On a worn arm device, one part holds the battery beside the forearm and carries the control box on top. Datum: wrist axis; x to the fingers, y away from the thumb, z square to the box's seat.
- Pack 65 × 18 × 30 mm, 68 g, centre (−79.5, −52, −5); goes in from −y, one way round only, and comes out by hand. Notch underneath: x −63.5, 14 wide, 1.2 deep, y −60.4 to −57.4. Groove in its top inner edge: x −101.5, 2.8 wide, 1.9 deep, running 14.4 in from the back.
- Contact block 10 × 6 from behind, x −90, z 1.
- Box 68 × 36, centre (−79, −24), underside z 24, over a flat at z 22. M3 screws at (−101, −18), (−59, −18); 5 mm feet at (−101.5, −36.5), (−50.5, −11.5); lead openings 10.6 × 5.2 at (−92, −34.5), 8 × 5 at (−97.5, −11.5).
- M3 side screw at x −78, z −6, seat y −38.
- 100 a year.

Bay, latch and box plate are one laser-sintered PA12 piece, so the pack's weight goes straight to the screws.

The plate is 2 mm thick and fills the gap between flat and box. Three posts, 4 mm wide, join it to the bay's 2 mm back wall, and a round boss reaches the side screw's seat. The bay is open toward −y, with 0.2 mm of play round the pack and ledges under both ends. A round notch in its roof, 28 mm wide and 6 deep, gives the thumb a hold.

The latch is a tongue 12 wide and 1.6 thick, with its square catch 14.8 mm from the root. The pack rests on the ledges, level with the tongue's top, so the tongue must bend by the catch's full 1 mm to let go: strain 1.5 × 1.6 × 1 / 14.8² = 1.1%, which PA12 stands repeatedly. With the pack against the back wall, the catch clears the notch's edge by 0.4 mm, and the contact block's opening is 10.4 × 6.4 mm, which gives the block 0.4 mm in all. Sintering holds about ±0.3 mm, so at least 0.1 mm is left in both places; with only 0.1 mm drawn, either could come out 0.2 mm too tight, and the catch would not snap in or the block not enter. The tongue runs on as a tab for the finger. A 2 mm rib fits the pack's groove, so a pack turned round does not go home.

The model, in build123d:

```python
"""Battery holder. Plate under the box, three posts and the battery's bay in one piece, drawn from the wrist axis with Z square to the box's seat."""

from build123d import *

LEAD_IN = 0.3
M3_CLEAR = 3.4
PLATE_AT, PLATE = 22, 2  # the cream plate under the box
BOX_AT = (-79, -24, PLATE_AT + PLATE)
BOX_LENGTH = 68
BOX_WIDTH = 36
BOX_FLOOR = 1.5
BOX_SCREWS = ((-22, 6), (20, 6))
BATTERY_PLUG_AT, BATTERY_WAY = (-13, -10.5), (10.6, 5.2)  # from the box's middle: the place of a lead's opening, and its size
SENSOR_PLUG_AT, SENSOR_WAY = (-18.5, 12.5), (8, 5)  # likewise
MAIN_BOARD_SCREWS = ((-22.5, -12.5), (28.5, 12.5))
BOARD_POST = 5
BATTERY = (65, 18, 30)
BATTERY_AT = (-79.5, -52, -5)
HOLDER_ENDS, HOLDER_WALL, HOLDER_PLAY, HOLDER_BEVEL = (-116, -44), 2, 0.2, 2.5
HOLDER_BACK = BATTERY_AT[1] + BATTERY[1] / 2 + HOLDER_WALL
LADDER_POSTS, LADDER_POST = (-109, -82, -55), 4
HOLDER_SCREW, HOLDER_SEAT = (-78, -6), -38  # x, z; y of its seat on the wrist section
CONTACT_AT, CONTACT = (-90, 1), (10, 6)
LATCH_X, LATCH_WIDTH, LATCH_THICK, LATCH_AT, LATCH_BARB, LATCH_TAB = 16, 12, 1.6, -57.8, 0.8, 6.2  # it lies under the pack; 4 N down on its tab frees the pack
KEY_X, KEY = -22, (2, 14, 1.5)  # a rib in the bay: put in any other way, the pack stands out by its length
UP = (Align.CENTER, Align.CENTER, Align.MIN)
CUT = Mode.SUBTRACT
FLIP = Rot(180, 0, 0)


def outline(corners):
    """A polygon through (x, y) or (x, y, radius)."""
    with BuildSketch() as sketch:
        Polygon(*[c[:2] for c in corners], align=None)
        for c in corners:
            if len(c) > 2:
                fillet(sketch.vertices().sort_by_distance(Vector(*c[:2]))[0], c[2])
    face = sketch.face()
    return face if face.normal_at().Z > 0 else -face


def block(xs, ys, zs, mode=Mode.ADD):
    """A box between the given pairs of coordinates."""
    with Locations((min(xs), min(ys), min(zs))):
        Box(abs(xs[1] - xs[0]), abs(ys[1] - ys[0]), abs(zs[1] - zs[0]), align=Align.MIN, mode=mode)


def peg(place, d, z0, z1, mode=Mode.ADD):
    """A cylinder along the Z of place, from z0 to z1."""
    with Locations(place * Pos(0, 0, min(z0, z1))):
        Cylinder(d / 2, abs(z1 - z0), align=UP, mode=mode)


def seat_hole(place, d, depth):
    """A hole from place along its Z, with a lead-in at its mouth."""
    peg(place, d, 0, depth, CUT)
    with Locations(place * Pos(0, 0, -LEAD_IN)):
        Cone(d / 2 + 2 * LEAD_IN, d / 2 - LEAD_IN, 3 * LEAD_IN, align=UP, mode=CUT)


def flank(x, z, side):
    """A place in the arm's middle plane whose Z points to that side, and whose X points to the fingers."""
    return Pos(x, 0, z) * Rot(-90 * side, 0, 0)


(x, y, z), (long, deep, high) = BATTERY_AT, BATTERY
box_x, box_y, _ = BOX_AT
back, front = HOLDER_BACK - HOLDER_WALL, y - deep / 2 - 0.5
top, bottom = z + high / 2 + HOLDER_PLAY, z - high / 2 - HOLDER_PLAY
with BuildPart() as holder:
    block(HOLDER_ENDS, (front, back), (bottom, top + HOLDER_WALL))
    fillet(holder.edges().filter_by(Axis.Y).group_by(Axis.Z)[-1], 1.5)
    with Locations(Pos(HOLDER_ENDS[0], front, z) * Rot(0, 0, 45)):  # bevel of the rear cheek
        Box(HOLDER_BEVEL, HOLDER_BEVEL, 2 * high, mode=CUT)
    block(HOLDER_ENDS, (back - 0.8, back), (top + HOLDER_WALL - 0.5, PLATE_AT), CUT)  # seam along the back plate
    block((x - long / 2 - HOLDER_PLAY, x + long / 2 + HOLDER_PLAY), (front, back), (bottom, top), CUT)
    peg(Pos(x + 1, front - 13, top), 38, -1, HOLDER_WALL + 1, CUT)  # thumb notch
    block(HOLDER_ENDS, (back, HOLDER_BACK), (bottom - HOLDER_WALL, top + HOLDER_WALL + 1))
    for end, way in zip(HOLDER_ENDS, (1, -1)):  # ledges under the battery
        block((end, end + way * 12), (front + 3, back), (bottom - HOLDER_WALL, bottom))
    barb, tab = bottom + HOLDER_PLAY + LATCH_BARB, LATCH_AT - LATCH_TAB
    with BuildSketch(Plane.YZ.offset(x + LATCH_X)):  # latch: a lead-in, a square catch that clears the notch's edge by 0.4, and a tab
        add(outline(((back, bottom), (back, bottom - LATCH_THICK), (tab, bottom - LATCH_THICK, 0.6), (tab, bottom, 0.6), (LATCH_AT - 2.7, bottom),
                     (LATCH_AT - 0.8, barb), (LATCH_AT, barb), (LATCH_AT, bottom))))
    extrude(amount=LATCH_WIDTH / 2, both=True)
    block((x + KEY_X - KEY[0] / 2, x + KEY_X + KEY[0] / 2), (back - KEY[1], back), (top - HOLDER_PLAY - KEY[2], top))
    for post in LADDER_POSTS:
        block((post - LADDER_POST / 2, post + LADDER_POST / 2), (back, HOLDER_BACK), (top, PLATE_AT))
    block((box_x - BOX_LENGTH / 2 - 2, box_x + BOX_LENGTH / 2), (back, box_y + BOX_WIDTH / 2), (PLATE_AT, PLATE_AT + PLATE))
    screw = flank(*HOLDER_SCREW, -1)
    peg(screw, 9, -HOLDER_SEAT, -HOLDER_BACK)
    peg(screw, M3_CLEAR, -HOLDER_SEAT, -back, CUT)
    peg(screw, 6.2, BOX_FLOOR - HOLDER_SEAT, -back, CUT)
    with Locations((CONTACT_AT[0], HOLDER_BACK, CONTACT_AT[1])):
        Box(CONTACT[0] + 2 * HOLDER_PLAY, 2 * HOLDER_WALL, CONTACT[1] + 2 * HOLDER_PLAY, mode=CUT)
    with Locations((box_x, box_y, PLATE_AT)):
        with Locations(BATTERY_PLUG_AT):
            Box(*BATTERY_WAY, PLATE, align=UP, mode=CUT)
        with Locations(SENSOR_PLUG_AT):
            Box(*SENSOR_WAY, PLATE, align=UP, mode=CUT)
        with Locations(*BOX_SCREWS):
            Cylinder(M3_CLEAR / 2, PLATE, align=UP, mode=CUT)
        for at in MAIN_BOARD_SCREWS:
            seat_hole(Pos(*at, PLATE) * FLIP, BOARD_POST + 0.4, PLATE)

result = holder.part
```
